- Lower floor of an underwater robot's slide-in electronics rack. One a year; dry.
- Datum: hull axis; x port, z up, y aft from the nose's base.
- M4 at the ends: front disc, y 58, (±22, z -37); stern cap, y 475, (±22, z -68).
- Must pass a 190 mm bore; from y 460 aft it stands in the stern cap's recess, 176 mm in diameter.
- Under it, z -54: 3.5 kg keel, M6 at x ±16, y 78 and 302, shifting 4 mm either way; skids, M3 at x ±52, y 80 and 388, 0.4 mm above fixed rails.
- On it, by M3: posts at x ±69, y 79, 245, 440; driver boards at x -47, 0, 47, y 375 (±18, ±46); computer at (-41, 169) (±24, ±35); inertial unit at (-44, 286) (±13); compass at (-46, 108) (±8.5); fence at x -2.8, y 82.2 and 243.8, for two battery packs, 0.84 kg.
- A 22 mm belt round it at y 190; a probe's lead through (35.5, 284).

One flat sheet with a bent tab at each end meets all these points, so it is laser-cut and bent from 3 mm 5052, which bends without cracking.

Width follows from the bore. At 150 mm the lower corners lie √(75² + 54²) = 92.4 mm from the axis, 2.6 mm clear. That is too wide for the recess, so from y 448 the sheet tapers to the aft tab's 70 mm. The tab's lower corners lie √(35² + 76²) = 83.7 mm from the axis, 4.3 mm clear.

With about 50 N in the middle, the bare sheet would sag some 3 mm over 417 mm. It needn't be thicker: the posts tie it to the deck above, and after 0.4 mm the skids rest on the rails.

The front tab turns up to meet the disc's screws. The aft one turns down, where a key reaches its screws from below, clear of the driver boards.

Slots let the keel slide for trim. Driver boards screw into tapped holes; posts and units are held by countersunk screws from below, so the underside stays flat there. Notches in the edges keep the belt in place.

The part in build123d (millimetres):

```python
"""Lower deck. x and y are the brief's; z = 0 is the underside, 54 mm below the hull's axis."""

from build123d import *

HULL_L = 490
FLOOR_T = 15
DECK_T, DECK_BEND = 3, 4
LOW_DECK_W = 150
DISC_AT, DISC_T = 50, 8  # the rack's front bearing in the bow ring
DECK_FROM, DECK_TO = DISC_AT + DISC_T, HULL_L - FLOOR_T
TAB_W, TAB_H, TAB_HOLE_X, TAB_HOLE_H = 70, 22, 22, 14  # bent ends of the decks
POSTS = [(x, station) for station in (79, 245, 440) for x in (-69, 69)]
KEEL_AT = 190
KEEL_BOLT_X, KEEL_BOLT_Y, KEEL_SLIDE = 16, 112, 4  # M6, in slots that set the pitch by 2 degrees either way
SKID_AT = 234
SKID_X = 52
SKID_BOLT_Y = 154
PACK_W = 74
PACK_L = 150
PACK_TO = 238
LOW_PACK_X = 36
BELT_W = 22
UNITS = {"computer": ((-41, 169), (64, 86, 48)), "inertial": ((-44, 286), (42, 56, 38)), "compass": ((-46, 108), (50, 28, 51)),
         "radio": ((-60, 414), (44, 26, 10)), "gps": ((0, 233), (34, 34, 12)), "stop": ((83, 150), (12, 26, 12))}  # middle; width, length, height
UNIT_HOLE_IN = 8  # their M3 holes lie this far inside their sides
FEED_WINDOW_SIZE = (11, 22)
PROBE_WINDOW = (35.5, 284)  # of the same size, in the lower deck between keel and skid
WINDOW_CORNER = 5
DRIVER_AT = [(x, 375) for x in (-47, 0, 47)]
DRIVER = {"size": (44, 100), "holes": [(x, y) for x in (-18, 18) for y in (-46, 46)], "sockets": {
    "bus in": ("xh4", 8, -37, 0), "bus out": ("xh4", -8, -37, 0), "power": ("vh2", -10, -23, 0), "motor a": ("vh2", -11, 38, 0), "motor b": ("vh2", 11, 38, 0)}}
METRIC = {3: (0.5, 3.4, 5.5, 2.5), 4: (0.7, 4.5, 7, 3), 5: (0.8, 5.5, 8.5, 4), 6: (1, 6.6, 10, 5), 8: (1.25, 9, 13, 6)}
SINK_D = 6.72


def outline(points, plane=Plane.XY):
    """A closed sketch. A point with a third number is reached on an arc of that radius (positive: clockwise)."""
    with BuildSketch(plane) as sketch:
        with BuildLine():
            for a, b in zip(points, [*points[1:], points[0]]):
                if len(b) == 3:
                    RadiusArc(a[:2], b[:2], b[2])
                else:
                    Line(a[:2], b)
        make_face()
    return sketch.sketch


def half_section(points):
    """The section of a turned piece, as (radius, z)."""
    return outline(points, Plane.XZ)


def countersunk(depth):
    """A hole for an M3 countersunk screw, down from z = 0."""
    r = METRIC[3][1] / 2
    with BuildPart() as hole:
        revolve(half_section([(0, 0), (SINK_D / 2, 0), (r, r - SINK_D / 2), (r, -depth), (0, -depth)]), Axis.Z)
    return hole.part


FLIP = Rot(180, 0, 0)


def unit_holes(name):
    """Where a bought unit is screwed down, about its own middle."""
    x = UNITS[name][1][0] / 2 - UNIT_HOLE_IN
    y = UNITS[name][1][1] / 2 - UNIT_HOLE_IN
    others = {"computer": [(u, v) for u in (-x, x) for v in (-y, y)], "compass": [(-x / 2, 0), (x / 2, 0)], "stop": [(0, -y), (0, y)]}
    return others.get(name, [(-x, 0), (x, 0)])


def shifted(points, by):
    return [(x + by[0], y + by[1]) for x, y in points]


LOW_UNITS = ("computer", "inertial", "compass")
FENCE_PLAY = 0.8
FENCE_X = LOW_PACK_X - PACK_W / 2 - FENCE_PLAY
FENCE_BOSS = 10
FENCE_HOLES = [(FENCE_X - 1, y) for y in (PACK_TO - PACK_L - FENCE_PLAY - FENCE_BOSS / 2, PACK_TO + FENCE_PLAY + FENCE_BOSS / 2)]
SKID_HOLES = [(side * SKID_X, SKID_AT + y) for side in (1, -1) for y in (-SKID_BOLT_Y, SKID_BOLT_Y)]
LOW_SUNK = [*POSTS, *FENCE_HOLES, *(p for name in LOW_UNITS for p in shifted(unit_holes(name), UNITS[name][0]))]
LOW_TAPPED = [p for at in DRIVER_AT for p in shifted(DRIVER["holes"], at)]
KEEL_HOLES = [(x, y) for y in (-KEEL_BOLT_Y, KEEL_BOLT_Y) for x in (-KEEL_BOLT_X, KEEL_BOLT_X)]
BEND_OUT = DECK_BEND + DECK_T
BELT_X = LOW_PACK_X + PACK_W / 2


def deck_plan(width):
    """The flat of a deck between its two bends."""
    fore, aft = DECK_FROM + BEND_OUT, DECK_TO - BEND_OUT
    half = [(TAB_W / 2, fore), (TAB_W / 2, fore + 6), (width / 2 - 5, fore + 6), (width / 2, fore + 11, -5), (width / 2, aft - 20), (TAB_W / 2, aft - 6), (TAB_W / 2, aft)]
    with BuildSketch() as plan:
        add(outline([(0, fore), *half, (0, aft)]))
        mirror(about=Plane.YZ)
    return plan.sketch


def low_deck_plan():
    with BuildSketch() as plan:
        add(deck_plan(LOW_DECK_W))
        with Locations((-BELT_X - 2, KEEL_AT), (BELT_X + 2, KEEL_AT)):
            Rectangle(4, BELT_W + 2, mode=Mode.SUBTRACT)
        with Locations(*shifted(KEEL_HOLES, (0, KEEL_AT))):
            SlotCenterToCenter(2 * KEEL_SLIDE, METRIC[6][1], rotation=90, mode=Mode.SUBTRACT)
        with Locations(*SKID_HOLES):
            Circle(METRIC[3][1] / 2, mode=Mode.SUBTRACT)
        with Locations(PROBE_WINDOW):
            RectangleRounded(*FEED_WINDOW_SIZE, WINDOW_CORNER, mode=Mode.SUBTRACT)
    return plan.sketch


def deck_tab():
    """A bent end: it starts at y = 0, on a sheet whose middle is z = 0, and turns up."""
    top = DECK_T / 2
    with BuildPart() as tab:
        extrude(outline([(0, -top), (BEND_OUT, top + DECK_BEND, -BEND_OUT), (BEND_OUT, top + TAB_H), (DECK_BEND, top + TAB_H), (DECK_BEND, top + DECK_BEND),
                         (0, top, DECK_BEND)], Plane.YZ), TAB_W / 2, both=True)
        with Locations(*[Pos(x, BEND_OUT, top + TAB_HOLE_H) * Rot(-90, 0, 0) for x in (-TAB_HOLE_X, TAB_HOLE_X)]):
            Hole(METRIC[4][1] / 2)
    return tab.part


plan = low_deck_plan()
sunk = LOW_SUNK
threads = LOW_TAPPED
aft_turn = 180

with BuildPart() as sheet:
    extrude(plan, DECK_T, dir=(0, 0, 1))
    with Locations(*[Pos(*p) * FLIP for p in sunk]):
        add(countersunk(DECK_T), mode=Mode.SUBTRACT)
    with Locations(*threads):
        Hole(3 / 2)
    with Locations(Pos(0, DECK_FROM + BEND_OUT, DECK_T / 2) * Rot(0, 0, 180)):
        add(deck_tab())
    with Locations(Pos(0, DECK_TO - BEND_OUT, DECK_T / 2) * Rot(0, aft_turn, 0)):
        add(deck_tab())

result = sheet.part
```
